- Purpose: shut in the live tabs of a 230 V rocker switch behind an instrument's steel front panel, so that only a tool gives access. It must stop burning by itself.
- Datum: the switch's middle, on the panel's back face; x right, z up, y back.
- The switch body is 22 wide and 20.3 high over its snaps. It ends at y 10.5 and its tabs at y 18. Insulated receptacles reach y 31.5, and 2 mm cores turn behind them at a radius of 6.
- Two sheathed cables, 5.4 across, leave downward at x 4 and 11, y 15.
- Two M3 studs at x 22.5, z 9 and -13; 16 long, with flanges 4.5 x 1.
- A neighbour at x -13.5 may be touched. Other limits: x 28.5, z 15.4 and -30, y 70.
- No load beyond the cables' own pull. 40 a year.

The box needs insulation, flame resistance and one open side, which the panel shuts. Flame-retardant polycarbonate milled from plate gives that without a mould.

Depth follows the wiring. Receptacles end at 31.5, and a core turning at radius 6 needs about 7 more. The pocket is 42 deep, which leaves 3.5 for the cores of the upper and lower tabs to pass each other. A 2 mm back makes the box 44 deep.

The pocket is 28 x 28, and its left wall is 2 thick because the neighbour stands close to the switch. Both studs lie to the right, so that side is 11.5 thick and holds them. Bores of 9 from the back let the nuts sit 12 from the panel, within the studs' reach. The walls beside those bores are thin, 1.5 to the pocket and 1 outside, but they carry little.

The floor is 4 thick, with two 5.5 holes that fit closely round the sheaths.

The part in CadQuery (millimetres):

```python
"""Switch box. The fascia shuts its open side; the two mains cables leave through its floor.

Drawn in the machine's coordinates: the brief's datum lies at x 234.5, y 2, z 57.
"""

import cadquery as cq

SIDES = (-1, 1)
TRAY_T = 2
PANEL_Z = 55
RECESS_NUT_Y = 14
SWITCH_BOX_X, SWITCH_BOX_Z, SWITCH_BOX_BACK = (221, 262.5), (38, 72), 46  # shuts in the rocker's tabs
STUDS = [(257, PANEL_Z + s * 11) for s in SIDES]  # welded behind the fascia
MAINS_WAY_X, MAINS_WAY, MAINS_LEAD, MAINS_DROP_Y = 242, (14, 6.5), 5.4, 17  # middle and size of the two cables' groove, which is in another piece below the box and sets their pitch; their diameter; their y
MAINS_LANES = [MAINS_WAY_X + s * MAINS_WAY[0] / 4 for s in SIDES]
CLEARANCE = {2: 2.4, 2.5: 2.9, 3: 3.4, 4: 4.5, 5: 5.5}


def block(x, y, z, radius):
    """A block over spans of x, y and z, with its edges along y rounded."""
    return (
        cq.Workplane("XY", origin=(x[0], y[0], z[0]))
        .box(x[1] - x[0], y[1] - y[0], z[1] - z[0], centered=False)
        .edges("|Y")
        .fillet(radius)
    )


(left, _), (low, high) = SWITCH_BOX_X, SWITCH_BOX_Z
front = cq.Workplane("XZ", origin=(0, TRAY_T, 0))
back = cq.Workplane("XZ", origin=(0, SWITCH_BOX_BACK, 0))
floor = cq.Workplane("XY", origin=(0, 0, low))

box = block(SWITCH_BOX_X, (TRAY_T, SWITCH_BOX_BACK), SWITCH_BOX_Z, 3)
box = box.cut(block((left + 2, left + 30), (TRAY_T, SWITCH_BOX_BACK - 2), (low + 4, high - 2), 5.5))

box = (
    box.copyWorkplane(floor)
    .pushPoints([(x, MAINS_DROP_Y) for x in MAINS_LANES])
    .circle((MAINS_LEAD + 0.1) / 2)
    .cutBlind(PANEL_Z - low)
)

# the box is thicker than the studs are long
box = box.copyWorkplane(back).pushPoints(STUDS).circle(9 / 2).cutBlind(SWITCH_BOX_BACK - RECESS_NUT_Y)
box = box.copyWorkplane(front).pushPoints(STUDS).circle(CLEARANCE[3] / 2).cutBlind(TRAY_T - RECESS_NUT_Y)
box = box.copyWorkplane(front).pushPoints(STUDS).circle(5.5 / 2).cutBlind(-1.5)  # room for the weld stud's flange

result = box
```
